- Holds three upright guide pins on a turning spindle and drives them round. Jam torque 28 N m, about 500 N sideways on each pin.
- z is measured from the machine plate; angles from the first pin.
- Spindle flange: 44 mm across, z 58 to 66; M5 threads at 17 mm radius, at -50°, 70° and 190°; 4 mm dowel at 17 mm radius, -82°, standing 4 mm proud.
- Pins: 12 mm h6, hardened, 18.75 mm from the axis, 120° apart, feet at z 69. They must stand parallel for sliding bushes and be replaceable.
- Air tube through the middle: 10 mm across.
- A sliding disc comes down to z 92.
- Fixed cover boss below, top at z 56.
- Wiped with water-based cleaner. Make 120 a year.

Parallel pins matter most here, since the bushes bind if the pins lean. All three seats are bored in one set-up, 20 mm deep and 11.97 mm across, so each pin is pressed in over 1.7 times its diameter. A 5 mm hole under each seat lets a worn pin be driven out.

The hub is turned from stainless 303, which needs no coating against the cleaner. It is 56 mm across, which leaves 3.2 mm outside the pins. Its top at z 89 stays 3 mm under the disc.

A 44 mm recess, 7 mm deep, centres the hub on the flange. The skirt ends at z 59, clear of the boss. M5 screws sit in 5 mm deep counterbores, so their heads are flush and the disc can come down over them.

The dowel fixes the angle. Alone it would carry 28/0.017 = 1650 N, or 131 MPa in shear, which a hardened 4 mm pin stands.

The model, in CadQuery:

```python
"""Hub."""

import math
import cadquery as cq

CLEAR = {3: 3.4, 4: 4.5, 5: 5.5}  # clearance holes
LEAD = 0.5  # lead-in of seats and shaft ends
MOUTH = 0.3  # chamfer of small holes
PRESS = 0.03
DOWEL_D = 4
DOWEL_OUT = 4.5
REAM_STOCK, REAM_RUN = 0.2, 0.6  # the drill before a reamer: how much smaller, how much deeper
FLANGE_D = 44
FLANGE_TOP = 66
HUB_D, HUB_Z, HUB_TOP, HUB_BORE = 56, 59, 89, 14
HUB_SCREW_R, HUB_SCREW_TURN, HUB_DOWEL_TURN, HUB_SINK = 17, -50, -82, (9, 5)
PIN_D = 12
PIN_R = 18.75
PIN_Z = 69
PIN_VENT = 5


def polar(radius, angle):
    return radius * math.cos(math.radians(angle)), radius * math.sin(math.radians(angle))


def thirds(radius, angle=0):
    return [polar(radius, angle + 120 * k) for k in range(3)]


def seat(diameter, depth, lead=LEAD):
    """A bore with a lead-in, down from the origin."""
    r = diameter / 2
    return (
        cq.Workplane("XZ")
        .polyline([(0, 0), (r + lead, 0), (r, -lead), (r, -depth), (0, -depth)])
        .close()
        .revolve(360, (0, 0, 0), (0, 1, 0))
    )


def seat_up(diameter, depth, lead=LEAD):
    """A bore with a lead-in, up from the origin."""
    return seat(diameter, depth, lead).rotate((0, 0, 0), (1, 0, 0), 180)


HUB_DOWEL = polar(HUB_SCREW_R, HUB_DOWEL_TURN)

hub = (
    cq.Workplane("XY", origin=(0, 0, HUB_Z))
    .circle(HUB_D / 2)
    .extrude(HUB_TOP - HUB_Z)
    .edges("%CIRCLE")
    .chamfer(MOUTH)
)

# pilot on the spindle's flange
hub = hub.cut(seat_up(FLANGE_D, FLANGE_TOP - HUB_Z).translate((0, 0, HUB_Z)))

hub = hub.cut(seat_up(DOWEL_D, DOWEL_OUT, MOUTH).translate((*HUB_DOWEL, FLANGE_TOP)))
hub = hub.cut(
    cq.Workplane("XY", origin=(*HUB_DOWEL, FLANGE_TOP))
    .circle((DOWEL_D - REAM_STOCK) / 2)
    .extrude(DOWEL_OUT + REAM_RUN)
)

hub = (
    hub.faces(">Z")
    .workplane(origin=(0, 0, HUB_TOP))
    .hole(HUB_BORE)
    .faces(">Z")
    .workplane(origin=(0, 0, HUB_TOP))
    .pushPoints(thirds(HUB_SCREW_R, HUB_SCREW_TURN))
    .cboreHole(CLEAR[5], *HUB_SINK)
)

# the pins' seats, with holes to drive them out
for x, y in thirds(PIN_R):
    hub = hub.cut(seat(PIN_D - PRESS, HUB_TOP - PIN_Z).translate((x, y, HUB_TOP)))
hub = hub.cut(
    cq.Workplane("XY", origin=(0, 0, FLANGE_TOP))
    .pushPoints(thirds(PIN_R))
    .circle(PIN_VENT / 2)
    .extrude(HUB_TOP - FLANGE_TOP)
)

result = hub
```
